This part stands a press's column upright on a 12 mm pine board. The column is 20 x 20 mm aluminium profile with a 6 mm slot, 6.1 mm deep, in the middle of each face. Measured from the column's axis and the board's top, ball rails on the column's left and right faces start 32 mm up and are set against this part during assembly. On the left a counterweight comes down beside it, so nothing there may stand more than 27 mm from the axis. Pressing puts a moment of 3.6 N m on the column, towards the front or rear, and the column must not rock. Build 25 a year, for indoor use.

Rocking is the risk, because a printed socket needs some play. I make the socket 20.4 mm square and put all 0.4 mm on the two sides without screws. Two M5 screws in front and two on the left, 15 mm apart, draw the column into that corner, against solid walls 5 mm thick.

It is printed in ABS with the flange on the bed, so the socket's walls stand upright and need no support. The moment then pulls across the layers, but a 30 mm square tube sees only a little over 1 MPa from 3.6 N m.

The column stands on the 4 mm flange and is held over 28 mm. The top at 32 mm sets the height of both rails. The flange is 48 mm square, 24 mm from the axis and clear of the counterweight, with four screws on a 37 mm square. The two far ones share the moment at about 42 N each. A 0.6 mm chamfer leads the profile in.

CAD program (OpenSCAD, mm):

```openscad
// Foot.

$fn = 96;

PROFILE = 20;
SOCKET_PLAY = 0.4;  // all of it opposite the screws, so that each screw clamps through solid wall
SOCKET = PROFILE + SOCKET_PLAY;
LEAD_IN = 0.6;
M3_HOLE = 3.4;
M5_HOLE = 5.5;
FLANGE = 48;
FLANGE_T = 4;
FLANGE_R = 5;
FLANGE_EDGE = 1.5;
FLANGE_PITCH = 37;
FOOT_W = 30;
FOOT_H = 32;
FOOT_R = 4.5;
FOOT_SCREWS = [11.5, 26.5];  // above the board
eps = 0.01;

// round post with a filleted top edge
module flange_corner() {
    rotate_extrude()
        polygon(concat(
            [[0, 0], [FLANGE_R, 0]],
            [for (i = [0 : 24])
                let (a = i * 90 / 24)
                [FLANGE_R - FLANGE_EDGE + FLANGE_EDGE * cos(a),
                 FLANGE_T - FLANGE_EDGE + FLANGE_EDGE * sin(a)]],
            [[0, FLANGE_T]]
        ));
}

module flange() {
    c = FLANGE / 2 - FLANGE_R;
    hull()
        for (x = [-c, c], y = [-c, c])
            translate([x, y, 0])
                flange_corner();
}

module socket() {
    translate([SOCKET_PLAY / 2, SOCKET_PLAY / 2, 0]) {
        translate([0, 0, FLANGE_T])
            linear_extrude(FOOT_H - FLANGE_T + eps)
                square(SOCKET, center = true);
        translate([0, 0, FOOT_H - LEAD_IN])
            linear_extrude(LEAD_IN + eps, scale = 1 + 2 * (LEAD_IN + eps) / SOCKET)
                square(SOCKET, center = true);
    }
}

difference() {
    union() {
        flange();
        linear_extrude(FOOT_H)
            offset(r = FOOT_R)
                square(FOOT_W - 2 * FOOT_R, center = true);
    }

    // socket for 20 x 20 profile; the column stands on the flange
    socket();

    for (x = [-1, 1], y = [-1, 1])
        translate([x * FLANGE_PITCH / 2, y * FLANGE_PITCH / 2, -eps])
            cylinder(d = M3_HOLE, h = FLANGE_T + 2 * eps);

    // two screws in front and two on the weight's side draw the column into that corner
    for (turn = [0, -90], z = FOOT_SCREWS)
        translate([0, 0, z])
            rotate([90, 0, turn])
                cylinder(d = M5_HOLE, h = FOOT_W);
}
```
